- Last gear of a toy robot's powered shoulder, and one half of the clutch that slips when a child forces the arm.
- Datum: the inner face of the hub's flange; distances run inward along the hub's axis.
- Hub: 10 mm shaft, on which the gear turns. Its flange carries 12 ridges, 0.9 mm high and 2.6 mm wide at the base, 0.3 mm at the crest, from radius 8.6 to 12.6 mm.
- Pinion: acetal, 10 teeth, module 0.5, 20 degrees, shifted out by 0.3 module, 18.5 mm from the hub's axis. Its teeth run from 0.8 to 5.2 mm.
- The reduction here is 6.4:1.
- Spring: 13.2 mm inside, 15.8 outside, 21.5 long when free, 3.1 N/mm. Its far end is held at 15.7 mm.
- The motor can give 0.23 N m at the hub without slip; a hand should slip it below 0.35 N m.
- Greased, indoors. One per robot, 100,000 a year.

A ratio of 6.4 on a 10-tooth pinion means 64 teeth, shifted in by 0.3 module to match the pinion. Nylon is chosen to run against the acetal pinion, and moulding gives teeth, clutch grooves and spring seat in one piece.

Twelve V-grooves, 1 mm deep, take the hub's ridges. The web is 2.4 mm thick, and 1.4 mm behind the grooves, so the spring is 13.3 mm long, and at the brief's rate pushes with 8.2 × 3.1 = 25 N. At a mean radius of 10.6 mm, with the ridges' slope and friction of 0.15, the clutch starts to slip at 25 × 10.6 × 1.06 = 0.28 N m. The torque peaks near 0.32 N m as the ridges climb. The spring's rubbing end can add 0.03. The gear must also slide along the pinion's teeth and the hub's shaft, which then each press on it with 0.45 / (0.016 × cos 20°) = 30 N: friction of 2 × 0.15 × 30 = 9 N adds 9 × 10.6 × 1.06 = 0.10 N m. That makes 0.45, which would miss the limit of 0.35 by 0.10. The spring's designer is therefore asked for four active coils instead of three, in a spring that stays 21.5 mm long when free: its rate falls to 3.1 × 3 / 4 = 2.3 N/mm. It then pushes with 8.2 × 2.3 = 19 N, and with 9.1 × 2.3 = 21 N as the ridges climb: the torque peaks at 0.236 from the ridges, 0.023 from the spring's end and 0.075 from teeth and shaft, 0.33 in all. The same friction holds the clutch against the motor. If grease lowers it from 0.15 to 0.1, slip starts at 0.193 + 0.014 + 0.032 = 0.24, just above the motor's 0.23. Both margins are under 5%, so the slip torque must be measured on the first parts. With two closed end coils the softer spring shuts at 6 × 1.3 = 7.8 mm, and slipping squeezes it only to 12.4. The left arm's detent has the same spring: at a friction of 0.1 it still holds 0.19 N m, and an arm of 100 g with its weight 100 mm out needs 0.10.

To slip, the gear moves inward by 0.9 mm. Its 4 mm rim then still lies within the pinion's teeth.

A 13 mm collar centres the spring, and lengthens the 10.1 mm bore to 6.5 mm so that the gear doesn't tilt. The mould's gate sits on the collar's free end, away from teeth and grooves.

The part in CadQuery (millimetres):

```python
"""Shoulder gear. Z runs outward along the hub's axis; the inner face of the hub's flange, the brief's datum, lies at z = 47.8."""

from math import acos, cos, degrees, pi, radians, sin, tan
import cadquery as cq

HUB_SHAFT_D = 10
HUB_FLANGE = (47.8, 50.3)
CLICKS, CLICK_WIDE, CLICK_HIGH, CLUTCH_WEB, CLUTCH_RIM = 12, 2.6, 0.9, 2.4, 4
MODULE = 0.5
SHOULDER_WHEEL = 64
SHIFT = 0.3
BACKLASH = 0.05


def post(d, z0, z1, draft):
    """A round post of diameter d at z0, shrinking by draft toward z1."""
    length = abs(z1 - z0)
    cone = cq.Solid.makeCone(d / 2, d / 2 - length * tan(radians(draft)), length,
                             cq.Vector(0, 0, z0), cq.Vector(0, 0, z1 - z0))
    return cq.Workplane(obj=cone)


def polar(radius, angle):
    return radius * cos(radians(angle)), radius * sin(radians(angle))


def involute(angle):
    return tan(angle) - angle


def half_tooth(teeth, radius):
    """Half the angle that a tooth fills at a radius. Wheels are shifted in."""
    pressure = radians(20)
    base = MODULE * teeth / 2 * cos(pressure)
    return (pi / 2 - 2 * SHIFT * tan(pressure) - BACKLASH / MODULE) / teeth + involute(pressure) - involute(acos(base / radius))


def teeth_between(teeth, z0, z1):
    """A spur gear, with a tooth on +X."""
    root, tip = MODULE * (teeth / 2 - SHIFT - 1.25), MODULE * (teeth / 2 - SHIFT + 1)
    middle = 0.6 * root + 0.4 * tip

    def spot(radius, way, tooth):
        return polar(radius, 360 * tooth / teeth + way * degrees(half_tooth(teeth, radius)))

    gear = cq.Workplane("XY", origin=(0, 0, z0)).moveTo(*spot(root, -1, 0))
    for k in range(teeth):
        if k:
            gear = gear.lineTo(*spot(root, -1, k))
        gear = (
            gear.threePointArc(spot(middle, -1, k), spot(tip, -1, k))
            .lineTo(*spot(tip, 1, k))
            .threePointArc(spot(middle, 1, k), spot(root, 1, k))
        )
    return gear.close().extrude(z1 - z0)


def click_groove():
    return (
        cq.Workplane("YZ", origin=(8.2, 0, 0))
        .polyline([(-CLICK_WIDE / 2, HUB_FLANGE[0]), (-0.02, HUB_FLANGE[0] - CLICK_HIGH - 0.1),
                   (0.02, HUB_FLANGE[0] - CLICK_HIGH - 0.1), (CLICK_WIDE / 2, HUB_FLANGE[0])])
        .close()
        .extrude(4.8)
    )


def clutch_disc(rim, grooves):
    """Adds to the rim a collar that centres the spring, and cuts the grooves and the bore."""
    disc = rim.union(post(13, HUB_FLANGE[0] - 1, HUB_FLANGE[0] - 6.5, 1))
    groove = click_groove()
    for k in range(grooves):
        disc = disc.cut(groove.rotate((0, 0, 0), (0, 0, 1), 360 * k / grooves))
    bore = cq.Workplane("XY", origin=(0, 0, 30)).circle((HUB_SHAFT_D + 0.1) / 2).extrude(20)
    return disc.cut(bore)


face = HUB_FLANGE[0]
rim = teeth_between(SHOULDER_WHEEL, face - CLUTCH_RIM, face).cut(post(27.4, face - CLUTCH_RIM, face - CLUTCH_WEB, 3))

result = clutch_disc(rim, CLICKS)
```
